- Links a sliding plate to a centring spring rod beside it. When the plate moves 100 mm either way, this part pushes a spring along the rod.
- Datum: the rod's axis, which runs parallel to the slide.
- Rod: fixed, with a collar 55 mm across and 20 mm wide at mid travel. On each side of the collar a spring presses a flanged seat, 88 mm across, against it. The part must lift either seat off, with no play at the centre.
- Plate: 25 mm steel, its top 10 mm above the axis, its edge 53 mm from it. The edge has a notch 30 mm deep and 20.6 mm wide, in line with the collar. Behind the notch are two M8 tapped holes, 96 and 118 mm from the axis.
- Force: up to 4.1 kN along the rod.
- Deck: 76 mm above the axis.
- Number needed: 80 a year.

The force acts 53 mm outside the plate's edge and reverses, so I don't want it on screws alone. The lug is one profile, laser-cut from 25 mm S355 and milled on both faces to 20 mm, +0.05/0, all but the tongue: an eye round the rod, a tongue that fills the notch, and an arm on top of the plate.

Its 20 mm thickness equals the collar's width, so both spring seats touch collar and lug together at the centre. Rolled 20 mm plate can be over half a millimetre out, hence the milling. The eye is 90 mm outside and 58 mm inside; it clears the collar and gives the seats a face of 14 mm.

At the plate's edge the section is 35 mm high and 20 mm thick: 4.1 kN x 53 / 2,333 mm³ = 93 N/mm². The tongue reaches 29 mm into the notch and passes the push to its walls. The arm, 15 mm thick, lies on the plate and is held down by two M8 screws through 9 mm drilled holes.

A 20 mm tongue would have 0.6 mm of play in the notch. The push turns the lug about its screws with 4.1 kN x 107 mm = 439 N m, and their friction holds less than 200 N m, so the lug would shift at every reversal and work the screws loose. So the tongue is left 21 mm thick, enough for a notch cut a little wide, then milled to a light drive fit in its own notch, nominally 20.6 mm, since any play lets the lug move. The notch's walls then take push and moment without the screws: 4.1 kN / (29 x 20 mm) + 4.1 kN x 67.5 mm / 2,803 mm³ = 106 N/mm² at the plate's edge, which S355 bears. The eye stays at 20 mm.

The model, in OpenSCAD:

```openscad
// Spring lug. An eye round the rod (the y axis), with a tongue in the carriage plate's notch and an arm that lies on the plate.

$fn = 192;

eps = 0.01;
clearance_8 = 9;  // screw hole for M8, ISO 273 medium
seam = 1;
thick = 20;  // of the eye and arm, along the rod
carriage_x = 640;
rod_x = 373;
rod_collar_d = 55;
spring_lug_r = 45;
spring_lug_arm = 130;
spring_lug_t = 15;
spring_lug_screws = [255, 277];
lug_notch = [30, thick + 0.6];  // in the carriage plate; it takes the springs' force off the screws

spring_lug_top = thick / 2 + spring_lug_t;

plate_edge = carriage_x / 2 - rod_x;
tongue = carriage_x / 2 - lug_notch[0] + seam - rod_x;

module profile() {
    difference() {
        union() {
            circle(r = spring_lug_r);
            polygon([
                [0, -thick / 2],
                [0, spring_lug_top],
                [-spring_lug_arm, spring_lug_top],
                [-spring_lug_arm, thick / 2],
                [tongue, thick / 2],
                [tongue, -thick / 2]
            ]);
        }
        circle(d = rod_collar_d + 3);
    }
}

difference() {
    union() {
        rotate([90, 0, 0])
            linear_extrude(height = thick, center = true)
                profile();

        // the tongue fills the notch: left 21 thick, then milled to a light drive fit
        translate([(tongue + plate_edge) / 2, 0, 0])
            cube([plate_edge - tongue, lug_notch[1], thick], center = true);
    }

    for (x = spring_lug_screws)
        translate([x - rod_x, 0, thick / 2 - eps])
            cylinder(d = clearance_8, h = spring_lug_t + 2 * eps);
}
```
